Bearing at one end of a pool robot's roller. Datum: the roller's end face on its axis; z outward, in mm.

- Roller: acetal, with a bore of Ø16.3 at the face that narrows to Ø15.8 at 22 deep; 28.5 deep in all.
- Chassis fork: eye Ø20.1, z 1.0 to 7.6. The bush goes in through it from outside, once the roller hangs between the forks.
- Side plate: a pin, 7.8 high and 5.8 wide at z 7.8 and 0.1 less each way near its tip, reaches in to z 1.3; a rib at z 8.0 keeps the bush from coming out.
- Load: 150 N across the axis when the robot is set down on one corner; 58 rpm in use.
- Pool water and grit, no grease.
- Yearly need: 80,000.

At 58 rpm the journal slides at only 0.05 m/s, so a plain bearing is enough. HDPE runs well against acetal in water and costs far less than a stainless ball bearing.

The journal is Ø16 and 22 mm long, and tapers with the roller's bore to keep about 0.15 mm a side. Under 150 N at its middle, its root sees 150 × 11 / 377 = 4.4 MPa, and the bearing pressure is 0.4 MPa.

A Ø20 head, 7.5 mm long, fills the fork's eye. It is wider than the roller's bore, so the bush slides in from outside until the roller's end face stops it.

One mould pin forms the bore right through, from Ø8.1 at the head to Ø7.5 at the inner end. The bore takes the side plate's pin and leaves a 4 mm wall. A ring-shaped pocket thins the head's walls to about 2 mm.

CAD program (build123d, mm):

```python
"""Bush. It is pushed in through the fork's eye, where its head sits from z = 0 up; the roller turns on the journal.
z points outward, and z = 0 lies 0.3 outside the roller's end face."""

import math
from build123d import *

CUT = Mode.SUBTRACT
DRAFT, FINE_DRAFT = 1, 0.6
COVER_WALL = 2.5
BUSH_HEAD = 20
BUSH_HEAD_LENGTH = 7.5
JOURNAL = 16
JOURNAL_LENGTH = 22
BUSH_PIN = 8
LEAD_IN = 0.6


def tan(angle):
    return math.tan(math.radians(angle))


class Boss(BasePartObject):
    """A round boss or core pin that stands on the workplane (hangs, if height is negative) and narrows by its draft.
    With a width under d it is oval: d along Y, and that width along X."""

    def __init__(self, d, height, draft=DRAFT, width=None, mode=Mode.ADD):
        plane = Plane((0, 0, 0), x_dir=(1, 0, 0), z_dir=(0, 0, height))
        if width and width < d:
            with BuildSketch(mode=Mode.PRIVATE) as section:
                SlotOverall(d, width, rotation=90)
            solid = Solid.extrude_taper(plane * section.face(), (0, 0, height), draft)
        else:
            solid = Solid.make_cone(d / 2, d / 2 - abs(height) * tan(draft), abs(height), plane) if draft else Solid.make_cylinder(d / 2, abs(height), plane)
        super().__init__(solid, mode=mode)


with BuildPart() as bush:
    Boss(BUSH_HEAD, BUSH_HEAD_LENGTH, FINE_DRAFT)
    with Locations((0, 0, BUSH_HEAD_LENGTH)):
        Boss(BUSH_HEAD - 4.4, COVER_WALL - BUSH_HEAD_LENGTH, DRAFT, mode=CUT)
        Boss(BUSH_PIN + 4, COVER_WALL - BUSH_HEAD_LENGTH, -DRAFT)
    Boss(JOURNAL, -JOURNAL_LENGTH, FINE_DRAFT)
    chamfer(bush.edges().group_by(Axis.Z)[0], LEAD_IN)
    with Locations((0, 0, BUSH_HEAD_LENGTH)):
        Boss(BUSH_PIN + 0.1, -BUSH_HEAD_LENGTH - JOURNAL_LENGTH, FINE_DRAFT, mode=CUT)

result = bush.part
```
